Two streams of nylon meet on the end wall of a housing and trap air about halfway up. A thin piece let into the cavity steel must form that strip of wall and let the air out. Datum: the housing's middle at the parting; y towards the end wall, z up.

- Slot 3 mm wide, centred 8.5 mm to one side of the housing's middle, where the end wall is straight; y 22 to 34, corner radius 0.15, right through the 57 mm steel. At the top is a round pocket, 8 mm across and 4 deep, centred at y 35; a plate covers it.
- The housing's end wall is at y 30 at the parting. It leans in 1 degree and is 47 high, with a 3 mm roof edge.
- A vent groove in the parting face starts at y 33.
- Nylon at 60 MPa enters gaps above 0.025 mm.
- Must come out for cleaning.
- 40 a year.

Gaps of 0.02 mm pass air but not nylon, and they are easier to grind on a loose blade than to cut in a cavity. The blade is P20, wire cut to one outline, then ground on its flanks.

From 8 to 49 mm up, each flank stands 0.02 mm off the slot. Above and below that, pads 2.994 mm across guide the blade. With 0.01 mm of play a side, they would let it shift to one side and open the other gap to 0.03 mm: 0.005 mm too wide to keep nylon out. With their 0.003 mm, no gap exceeds 0.023 mm. The flanks are ground to suit the slot as measured, since a slot 0.006 mm narrow would leave the pads no play. At y 32.5 the blade narrows by 0.3 mm a side, and the air runs down there to the groove in the parting.

The front carries the housing's own wall and roof edge. Melt pushes it back with 3 x 47 mm x 60 MPa = 8.5 kN, onto a back face of 2.4 x 53 mm: 67 MPa.

A 4 mm lug at the top sits in the round pocket under the plate. With the plate off, the blade lifts out.

The model, in CadQuery:

```python
"""Vent blade. x starts at the blade's own middle, 8.5 mm to one side of the housing's; the end wall is straight at both, so the cut is the same."""

import cadquery as cq

CAVITY_T = 57
PART_W, PART_L, CORE_H, PART_R, PART_EDGE, WALL, DRAFT = 40, 60, 45, 9, 3, 2, 1
VENT_DEPTH = 0.02
BLADE_T, BLADE_IN, BLADE_OUT, BLADE_R, BLADE_PLAY = 3, 22, 34, 0.15, 0.01  # in and out from the housing's middle; the play is at the front
PAD_PLAY = 0.003  # a side, ground to the slot as measured: a shifted blade still keeps nylon out
BLADE_PAD, BLADE_RELIEF, BLADE_STEP, BLADE_LUG = 8, 1.5, 0.3, 4
PART_H = CORE_H + WALL
STAND = (True, True, False)

housing_form = (
    cq.Workplane("XY")
    .placeSketch(cq.Sketch().rect(PART_W, PART_L).vertices().fillet(PART_R))
    .extrude(PART_H, taper=DRAFT)
    .faces(">Z")
    .edges()
    .fillet(PART_EDGE)
)

BLADE_HALF = [(BLADE_T / 2 - PAD_PLAY, BLADE_IN + BLADE_PLAY), (BLADE_T / 2 - PAD_PLAY, BLADE_OUT - BLADE_RELIEF),
              (BLADE_T / 2 - BLADE_STEP, BLADE_OUT - BLADE_RELIEF), (BLADE_T / 2 - BLADE_STEP, BLADE_OUT + BLADE_LUG)]

lug_relief = (
    cq.Workplane("XY", origin=(0, BLADE_OUT + BLADE_LUG, 0))
    .box(BLADE_T, 2 * BLADE_LUG, CAVITY_T - BLADE_LUG, centered=STAND)
)
lands = (
    cq.Workplane("XY", origin=(0, BLADE_IN, BLADE_PAD))
    .pushPoints([(side * (BLADE_T - VENT_DEPTH), 0) for side in (-1, 1)])  # the lands
    .box(BLADE_T, BLADE_OUT, CAVITY_T - 2 * BLADE_PAD, centered=STAND)
)

blade = (
    cq.Workplane("XY")
    .polyline(BLADE_HALF + [(-x, y) for x, y in BLADE_HALF[::-1]])
    .close()
    .extrude(CAVITY_T)
    .edges("|Z and <Y")
    .fillet(BLADE_R)
    .cut(housing_form)
    .cut(lug_relief)
    .cut(lands)
)

result = blade
```
